- Closes the open back of a welder's hand control, and holds the magnets that park it on a steel cabinet.
- Datum: the middle of the control's front face; depths backward.
- Box: 80 mm wide and 274 mm long outside before it is painted, its open edge 54 mm deep. Its sides have M4 threads 117 mm above and below the middle, 44 mm deep.
- Seal: foam, 6 mm wide and 4 mm thick, between that edge and this part. It should be squeezed to 2.6 mm.
- Magnets: two, 43 mm across and 6 mm thick, tapped M4, on the middle line 90 mm above and below the middle. Each pulls with up to 85 N.
- Switches inside reach 46 mm deep, and need room for their wires.
- It is opened for repairs, and lives among spatter, dust and knocks. Annual quantity: 60.

Screws through the back would have to pass the seal or the wiring. A channel avoids that: its two flanges slide over the box's sides and are screwed from there.

The channel is 80.8 mm wide inside, which leaves 0.4 mm a side over the bare 80 mm box. The coats on box and channel, 0.06 to 0.1 mm each, take 0.12 to 0.2 mm a side, and the bends vary by some tenths. A play of 0.15 mm would be up to 0.05 mm short for the coats alone, and the channel would bind. With 0.4 mm, at least 0.2 mm a side is left for the bends, and the screws draw the flanges in. It is 277 mm long and passes the box's ends by 1.5 mm each, so the foam bears on their whole edge.

Its floor lies 56.6 mm deep. That leaves the foam its 2.6 mm, and the wires 10.6 mm behind the switches. The flanges are 23 mm high and overlap the box by 18.5 mm, enough to reach the screws 10 mm in from its edge. Their 5 mm holes let the M4 screws find their threads while the foam is being squeezed.

Two 4.5 mm holes take the magnets' screws. The flanges' free corners are rounded to 4 mm for the hand.

Aluminium 5052, 1.9 mm thick, keeps a hand-held part light. It is laser-cut, bent twice and powder-coated, with nothing to weld.

CAD program (OpenSCAD, mm):

```openscad
// Pendant back. A channel that fits over the box and presses the gasket on its edges.

$fn = 96;
eps = 0.01;

SHEET = 1.9;
BEND_R = 1.9;
PENDANT_W = 80;
PENDANT_L = 274;
PENDANT_D = 54;
BACK_L = PENDANT_L + 3;
BACK_PLAY = 0.4;  // a side, for both coats and the bends
BACK_FLANGE = 23;
BACK_CORNER = 4;
BACK_HOLE = 5;
FOAM_ROOM = 2.6;
BACK_Z = -PENDANT_D - FOAM_ROOM;
PENDANT_SCREW_PITCH = 234;
PENDANT_SCREW_Z = -44;
MAGNET_PITCH = 180;
CLEARANCE_M4 = 4.5;

PENDANT_SCREWS = [for (s = [-1, 1]) [s * PENDANT_SCREW_PITCH / 2, PENDANT_SCREW_Z]];
MAGNETS = [for (s = [1, -1]) [0, s * MAGNET_PITCH / 2]];

side = (PENDANT_W + SHEET) / 2 + BACK_PLAY;
floor = BACK_Z - SHEET / 2;
top = BACK_Z - SHEET + BACK_FLANGE;

// A filled U with round lower corners.
module trough(half_width, low, high, radius) {
    hull() {
        for (s = [-1, 1])
            translate([s * (half_width - radius), low + radius])
                circle(radius);
        translate([-half_width, high - 1])
            square([2 * half_width, 1]);
    }
}

// The section of the bent sheet.
module folded() {
    difference() {
        trough(side + SHEET / 2, floor - SHEET / 2, top + eps, BEND_R + SHEET);
        trough(side - SHEET / 2, floor + SHEET / 2, top + 2 * eps, BEND_R);
    }
}

// The channel seen from its side, with the flanges' corners rounded.
module flange_outline() {
    low = floor - SHEET / 2 - eps;
    hull() {
        translate([-BACK_L / 2, low])
            square([BACK_L, 1]);
        for (s = [-1, 1])
            translate([s * (BACK_L / 2 - BACK_CORNER), top - BACK_CORNER])
                circle(BACK_CORNER);
    }
}

difference() {
    intersection() {
        rotate([90, 0, 0])
            linear_extrude(BACK_L + 2 * eps, center = true)
                folded();
        rotate([90, 0, 90])
            linear_extrude(2 * PENDANT_W, center = true)
                flange_outline();
    }
    for (p = PENDANT_SCREWS)
        translate([0, p[0], p[1]])
            rotate([0, 90, 0])
                cylinder(d = BACK_HOLE, h = 2 * PENDANT_W, center = true);
    for (p = MAGNETS)
        translate([p[0], p[1], floor])
            cylinder(d = CLEARANCE_M4, h = SHEET + 2, center = true);
}
```
